This sleeve is the housing of a deck hinge in a folding treadmill. It sits across the end of a steel arm and takes two bought bushes.

- The arm is a tube 25 mm wide and 40 mm high with a 2 mm wall. The hinge axis crosses it 17 mm from its end, at mid-height; the hole there can be cut to suit.
- The bushes are flanged plastic bearings for a 12 mm pin, 14 mm outside and 12 mm long overall. The flange is 20 mm across and 1 mm thick. One is pressed in from each side.
- The clevis round the arm is 29 mm wide inside.
- The joint turns about 21 degrees, slowly, a few times per session.
- Radial load is up to 1,000 N, greatest while the deck is being lifted.
- 40,000 a year. The bushes must line up when the frame is finished.

Welding will pull any finished bore out of round, so the order of work matters more than the shape. I saw 18 x 2.5 mm steel tube to 25 mm, weld it through the arm, and only then ream its 13 mm bore to 14 mm. That leaves a 2 mm wall, and both seats are cut in one pass. The bore is masked when the frame is painted.

The length equals the arm's width. With the two flanges the joint is 27 mm wide, which leaves 1 mm on each side in the clevis. The flanges reach 1 mm past the sleeve's edge, so the weld has to be dressed flush under them.

Each bush goes 11 mm in, so 3 mm stays free between them. At 1,000 N the pressure is about 1,000 / (2 x 12 x 12) = 3.5 MPa, easy for a plastic bearing.

The model, in OpenSCAD:

```openscad
// Hinge sleeve.

$fn = 96;

HINGE_BUSH_D = 14;  // flanged plain bearing, in the sizes of ISO 3547

// along x
w = 18;
length = 25;
ream = HINGE_BUSH_D;

eps = 0.01;

rotate([90, 0, 90])
    difference() {
        cylinder(d = w, h = length);
        translate([0, 0, -eps])
            cylinder(d = ream, h = length + 2 * eps);
    }
```
